- A small lever on each blade grip of a helicopter. It adds the movements of swashplate and flybar into blade pitch, with the swashplate giving about 60%.
- Datum: its pivot on the grip's arm.
- Pivot: a brass sleeve, 4.96 mm in diameter and 7 mm long between seats, shared with a 0.5 mm washer.
- Flybar link: an M3 ball 23 mm to one side of the pivot.
- Swashplate link: an M3 ball 15 mm to the other side. Both balls stand on the outer face, in line with the pivot.
- The blade loads the pivot with about 21 N, across the lever. It swings 20° each way, once a turn at 1,350 rpm.
- Dust and spray; no greasing.
- 400 a year.

The two arm lengths do the mixing. With 23 mm on the flybar's side and 15 mm on the swashplate's, the swashplate moves the pivot by 23/38 of its own travel, or 61%, and the flybar by 39%.

The 21 N at the pivot splits into 13 N and 8 N at the balls. The bending at the pivot is 13 × 15 = 195 N mm. Beside the bore that gives about 3 MPa, so threads and bearing length set the sizes.

It is 6.2 mm thick. On the 7 mm sleeve with its washer that leaves 0.3 mm of float, and it gives each M3 ball screw a full thread right through. The outline is a taut line round three circles: 9.6 mm wide at the 7 mm bore and 7 mm at the tips, so 1.3 mm of metal surrounds the bush and 2 mm each thread.

I mill it from 7075-T6 plate in two holdings.

The pivot has to run without grease. A bare anodised bore of 5 mm rubs dry on the sleeve at about 0.08 m/s, and in dust it soon wears loose. So the bore is 7 mm (H7, measured after anodising) and takes a pressed-in bronze bush with a PTFE lining, 5 mm in bore and cut to 6.2 mm long.

The sleeve must change to suit, and I ask its designer for that. Its head is 6.8 mm across and would pass through the 7 mm bore: if the bush crept out, the lever could slip off and the blade would lose its pitch control. The head must grow to 9 mm, which still lies within the lever's 9.6 mm. The sleeve must also be of ground stainless steel, as brass soon wears against a PTFE lining. Its diameter and length stay. It must be a separate piece for this lever: the seesaw turns on the same brass sleeve in ball bearings, and there a 9 mm head would rub on the seals. The lever must not fly on the brass sleeve. The model shows neither the bush nor the sleeve.

CAD program (FreeCAD, mm):

```python
"""Mixing arm."""

import math
import FreeCAD as App
import Part
from FreeCAD import Vector

LEVER_T = 6.2
BUSH_D = 7  # H7, for a pressed-in PTFE-lined bush, 5 mm in bore
MIXER_PIVOT = -4
MIXER_END = 19


def polar(radius, angle, z=0):
    return Vector(radius * math.cos(math.radians(angle)), radius * math.sin(math.radians(angle)), z)


def hole(at, d, depth):
    return Part.makeCylinder(d / 2, depth, at)


def hull(circles):
    """The taut outline round circles (x, y, radius) that follow each other anticlockwise."""
    runs = []
    for a, b in zip(circles, circles[1:] + circles[:1]):
        runs.append(math.degrees(math.atan2(b[1] - a[1], b[0] - a[0]) - math.acos((a[2] - b[2]) / math.dist(a[:2], b[:2]))))
    on = lambda c, angle: Vector(c[0], c[1], 0) + polar(c[2], angle)
    edges = []
    for k, c in enumerate(circles):
        middle = runs[k - 1] + (runs[k] - runs[k - 1]) % 360 / 2
        edges.append(Part.Arc(on(c, runs[k - 1]), on(c, middle), on(c, runs[k])).toShape())
        edges.append(Part.LineSegment(on(c, runs[k]), on(circles[(k + 1) % len(circles)], runs[k])).toShape())
    return Part.Face(Part.Wire(edges))


MIXER_ARMS = (MIXER_END - MIXER_PIVOT, -MIXER_END - MIXER_PIVOT)  # to the flybar's link, to the swashplate's

part = hull([(0, 0, 4.8), (MIXER_ARMS[1], 0, 3.5), (0, 0, 4.8), (MIXER_ARMS[0], 0, 3.5)]).extrude(Vector(0, 0, LEVER_T))
for x in MIXER_ARMS:
    part = part.cut(hole(Vector(x, 0, 0), 3, LEVER_T))
part = part.cut(hole(Vector(0, 0, 0), BUSH_D, LEVER_T))

result = part
Part.show(result)
```
